- Holds an adjusting needle in the cap of an air cylinder, and keeps users from unscrewing it under pressure.
- Datum: a step in the cast aluminium cap. Above it is an 8 mm hole, 6.3 mm deep to the cap's side face; below it, the needle's bore opens at 6 mm.
- The needle has an M4 x 0.5 stem and a 5.5 mm shoulder. Shut, its thread reaches 4 mm above the step. Open, its shoulder is level with the step and its end is 5.25 mm above.
- Nothing may stand out of the cap's side.
- Load: 13.5 bar on a 5.6 mm bore, plus a user's screwdriver.
- The ring must neither turn nor come out.
- Yearly need: 10,000.

Air pushes with only 1.35 × 24.6 = 33 N; the real load is a user who keeps turning at either end of the needle's travel. At the open stop, the needle's thread and shoulder squeeze the ring between them and only try to turn it. Forced shut on its seat in the cap, the needle also pushes the ring outwards. The ring therefore needs a hold against turning and a second one against coming out.

It is turned from C360 brass, tapped M4 x 0.5 right through, and nickel plated. Knurled, and 8.04 mm across, it presses into the 8 mm hole and can't turn. Its last 1 mm steps down to 7 mm, and the shoulder gives the cap's metal something to be staked over.

The flat underside covers the bore outside the 4 mm thread, so the needle's 5.5 mm shoulder lands on it. A height of 5.5 mm covers the open needle's end and stays below the cap's side. A 0.3 mm chamfer leads the ring into its hole.

The part in CadQuery (millimetres):

```python
"""Needle retainer. Knurled ring, pressed in and staked. It carries the needle's thread, and stops its shoulder so that it can't be screwed out."""

import cadquery as cq

EDGE = 0.3
PRESS_FIT = 0.04
RETAINER_D = 8
RETAINER_L = 5.5
RETAINER_RIM_D = 7
RETAINER_RIM_L = 1
NEEDLE_THREAD_D = 4

result = (
    cq.Workplane("XY")
    .circle((RETAINER_D + PRESS_FIT) / 2)
    .extrude(RETAINER_L - RETAINER_RIM_L)
    .faces("<Z")
    .edges()
    .chamfer(EDGE)
    .faces(">Z")
    .workplane()
    .circle(RETAINER_RIM_D / 2)
    .extrude(RETAINER_RIM_L)
    .faces(">Z")
    .workplane()
    .hole(NEEDLE_THREAD_D)
)
```
